Battery packs hang beside the frame rails of an electric carrier, on steel seats. Each seat needs a tie up to its rail, which is this part.

Measured outward from the rail's edge, and up from the road:
- the rail's bottom flange is 180 mm wide, ends at 0 and has its underside at 530 mm;
- the seat is a 12 mm plate, 190 mm long along the vehicle, that starts at 0 and runs outward, underside at 360 mm;
- a 6 mm upright plate stands on the seat's middle line, and its inner edge also lies at 0.

A seat carries up to 450 kg. The upright plate takes the weight, but is weak along the vehicle, where shocks reach 1 g. A rail ties the seats' outer ends together. 400 pieces a year, exposed to road spray.

What is missing is stiffness along the vehicle, so the tie is a plate that stands in that direction. A plain rectangle of S355, 150 long, 170 high and 10 mm thick, fills the height between the seat's underside and the flange's.

The shock is 450 kg × 9.81 = 4.4 kN. Over 170 mm it gives 0.75 kNm at the flange, and on a modulus of 37.5 cm³ that is 20 MPa.

The plate stands under the flange with its outer face flush with the flange's edge. The seat's end and the upright plate's edge then both land on that face and can be welded to it. At 150 mm it is 20 mm shorter than the seat at each end, which leaves a ledge for the weld. It needs no holes or bends, so laser cutting finishes it.

The model, in CadQuery:

```python
"""Seat gusset.

x points outward from the vehicle's middle, so the rail's edge lies at x = 520; y runs along the vehicle from the seat's middle line, z up from the road.
"""

import cadquery as cq

RAIL_X = 430
FLANGE_W = 180
BELLY = 530
RAIL_OUT = RAIL_X + FLANGE_W / 2
SHELF_Z = 372
SHELF = (190, 12)
GUSSET_T = 10
WIDTH = 150

bottom = SHELF_Z - SHELF[1]

result = cq.Workplane("XY", origin=(RAIL_OUT - GUSSET_T, 0, bottom)).box(
    GUSSET_T, WIDTH, BELLY - bottom, centered=(False, True, False)
)
```
